On a small six-axis robot arm, this piece turns the corner from the elbow joint to the forearm.

Put the datum at the mouth of the joint's socket, z pointing out of it. The joint's spigot is 74.92 in diameter and 10 long, beside a collar of 83. The forearm's spigot is 63.92 and 10 long, beside a tube of 72. The mouth of the forearm's socket is at x 58, z −50 and faces along +x.

Each spigot is held by six radial M3 countersunk screws, 5 inside the mouth, the first 30° from a 3 mm radial dowel that clocks it. The dowels point to +x at the joint and to −z at the forearm. A rubber band, stretched over the outside, covers the screws.

Power and signal leads pass through. Peak torque is 70 N m. The arm is painted and wiped down. 200 a year.

A hollow quarter bend between two different diameters suits a casting. At 200 a year a sand mould with a core is the cheap way to it; a die would not pay back, and a mill could not reach round the bend. I use A356, which casts well and can be painted.

The outside tapers smoothly from 83 to 72 mm round a tight bend, with 3 mm between its inner side and the bend's centre. The core leaves a 5.5 mm wall. Both sockets are then bored to 75 and 64 mm, which removes 1.5 mm and leaves 4.

Strength does not set these walls: 70 N m bending the smaller neck gives about 5 MPa. Casting and the screws' countersinks do.

Each socket has a 3.04 mm notch for its dowel, which shares the torque with the screws. The countersinks put the heads 0.2 mm below the surface, so the band lies flat.

The part in CadQuery (millimetres):

```python
"""Elbow."""

import math
import cadquery as cq

ELBOW_OFFSET = 111
JOINT_GAP = 3
SPIGOT = 10
NOTCH_W = 3.04
NOTCH_DEPTH = 7
CAST_STOCK = 1.5


class Neck:
    """A socket that takes a spigot, its dowel and six radial screws."""

    def __init__(self, outer, bore):
        self.outer = outer
        self.bore = bore


NECK_17 = Neck(83, 75)
NECK_14 = Neck(72, 64)
HOUSING_FRONT = 58
ELBOW_DEPTH, ELBOW_NECK, ELBOW_THROAT = ELBOW_OFFSET - HOUSING_FRONT - JOINT_GAP, 58, 3
ELBOW_SOCKET = cq.Location((ELBOW_NECK, 0, -ELBOW_DEPTH), (0, 90, 0))


def countersunk_screw(d, head_d, depth):
    """Screw hole along X, its mouth at the origin and open toward +x."""
    return (
        cq.Workplane("XY")
        .polyline([(-depth, 0), (-depth, d / 2), ((d - head_d) / 2, d / 2), (0.5, head_d / 2 + 0.5), (0.5, 0)])
        .close()
        .revolve(360, (0, 0, 0), (1, 0, 0))
        .val()
    )


def neck_socket(neck):
    """Bores a neck for its spigot, notches it for the dowel, and sinks the six M3 screws 0.2 under the band."""
    r = neck.bore / 2
    bore = (
        cq.Workplane("XZ")
        .polyline([(0, 0), (r + 0.5, 0), (r, -0.5), (r, -SPIGOT - 0.5), (0, -SPIGOT - 0.5)])
        .close()
        .revolve(360, (0, 0, 0), (0, 1, 0))
    )
    notch = cq.Workplane("XY", origin=((neck.bore + neck.outer) / 4, 0, -NOTCH_DEPTH)).box(
        10, NOTCH_W, NOTCH_DEPTH, centered=(True, True, False)
    )
    screw = countersunk_screw(3.4, 7.1, 6)
    screws = (
        cq.Workplane("XY")
        .polarArray(neck.outer / 2, 30, 360, 6)
        .eachpoint(lambda loc: screw.moved(loc))
        .translate((0, 0, -SPIGOT / 2))
    )
    return bore.union(notch).union(screws)


def elbow_body(outer, stock=0.0):
    """The quarter bend from the elbow joint to the forearm: its outside, or its core."""
    first, last = (NECK_17.outer / 2, NECK_14.outer / 2)
    less = (0, 0) if outer else (first - NECK_17.bore / 2 + CAST_STOCK, last - NECK_14.bore / 2 + CAST_STOCK)
    pivot_x, pivot_z = first + ELBOW_THROAT, last + ELBOW_THROAT - ELBOW_DEPTH
    sections = []
    for k in range(9):
        ease = (1 - math.cos(math.pi * k / 8)) / 2
        radius = first + (last - first) * ease
        place = cq.Location((pivot_x, 0, pivot_z), (0, -90 * k / 8, 0)) * cq.Location((-radius - ELBOW_THROAT, 0, 0))
        sections.append(cq.Workplane(cq.Plane(place)).circle(radius - less[0] - (less[1] - less[0]) * ease).val())
    bend = cq.Workplane(obj=cq.Solid.makeLoft(sections))
    inlet = cq.Workplane("XY", origin=(0, 0, stock)).circle(first - less[0]).extrude(pivot_z - stock)
    outlet = (
        cq.Workplane(cq.Plane((ELBOW_NECK + stock, 0, -ELBOW_DEPTH), (0, 0, 1), (1, 0, 0)))
        .circle(last - less[1])
        .extrude(pivot_x - ELBOW_NECK - stock)
    )
    return bend.union(inlet).union(outlet)


elbow = (
    elbow_body(True)
    .cut(elbow_body(False, 1))
    .cut(neck_socket(NECK_17))
    .cut(cq.Workplane(obj=neck_socket(NECK_14).val().moved(ELBOW_SOCKET)))
)

result = elbow
```
